A stainless equipment box is lifted on and off a vehicle by a loop on its top. Someone has to steady and turn it by hand meanwhile, and needs a grip at one front corner.

- The box's walls are 2.28 mm sheet of stainless steel 304, at right angles. The grip is welded on, one end to each wall.
- From the corner, the front end may sit up to 60 mm along the front wall and the side end up to 40 mm along the side wall.
- Fingers of a gloved hand must fit in front of the box: at least 55 mm wide and 35 mm deep.
- On the side it may stand out no more than 40 mm.
- Pull: 200 N in any direction at the middle of the front run.
- Chemical plant air, hosing.
- Quantity: 60 a year.

A single rod bent round the corner has a foot on each wall, so a pull is shared between two sheets and the grip can't hinge about one weld. Stainless steel 304 matches the box for welding and needs no paint that a glove would wear off.

The rod is 9.5 mm thick. Its front run stands 50 mm out, which leaves 45 mm behind it, and the space between its legs is 63 mm. On the side its outer face stands only 31 mm out, since no hand has to fit there. The feet meet the walls 47 and 26 mm from the corner.

Suppose the front foot took the whole 200 N alone, pulled up or down. It would see 10 N m of bending and 7.3 N m of twist, about 140 MPa together, against a yield near 205.

The wall is weaker than the rod. With a 3 mm fillet weld round the foot, which spreads the load to a radius of 7.8 mm, 10 N m would bend the sheet to about 0.95 x 10,000 / (7.8 x 2.28²) = 235 MPa, so one foot alone would dent it. Held at both feet, the rod leaves about 7 N m on the front wall, or 165 MPa. Both feet therefore need that 3 mm weld all round.

All three bends have the same 15 mm radius and lie in one plane, so one bending tool makes the piece.

The part in FreeCAD (millimetres):

```python
"""Corner handle."""

import FreeCAD as App
import Part
from FreeCAD import Vector
import math

GRAB_ROD = 9.525
GRAB_BEND = 15
GRAB_OUT = 50
GRAB_IN = 47
GRAB_SIDE = 26
GRAB_BACK = 26
GRAB_PATH = [(GRAB_IN, 0, 0), (GRAB_IN, -GRAB_OUT, 0), (-GRAB_SIDE, -GRAB_OUT, 0), (-GRAB_SIDE, GRAB_BACK, 0), (0, GRAB_BACK, 0)]
corners = [Vector(*p) for p in GRAB_PATH]
d = GRAB_ROD
r = GRAB_BEND

# straight runs joined by a bend at each square corner
edges = []
start = corners[0]
for before, corner, after in zip(corners, corners[1:], corners[2:]):
    u = (before - corner).normalize()
    v = (after - corner).normalize()
    bend_start = corner + u * r
    bend_mid = corner + (u + v) * (r * (1 - math.sqrt(0.5)))
    bend_end = corner + v * r
    edges.append(Part.LineSegment(start, bend_start).toShape())
    edges.append(Part.Arc(bend_start, bend_mid, bend_end).toShape())
    start = bend_end
edges.append(Part.LineSegment(start, corners[-1]).toShape())
path = Part.Wire(edges)

profile = Part.Wire(Part.Circle(corners[0], corners[1] - corners[0], d / 2).toShape())
rod = path.makePipeShell([profile], True, False)

result = rod
Part.show(result)
```
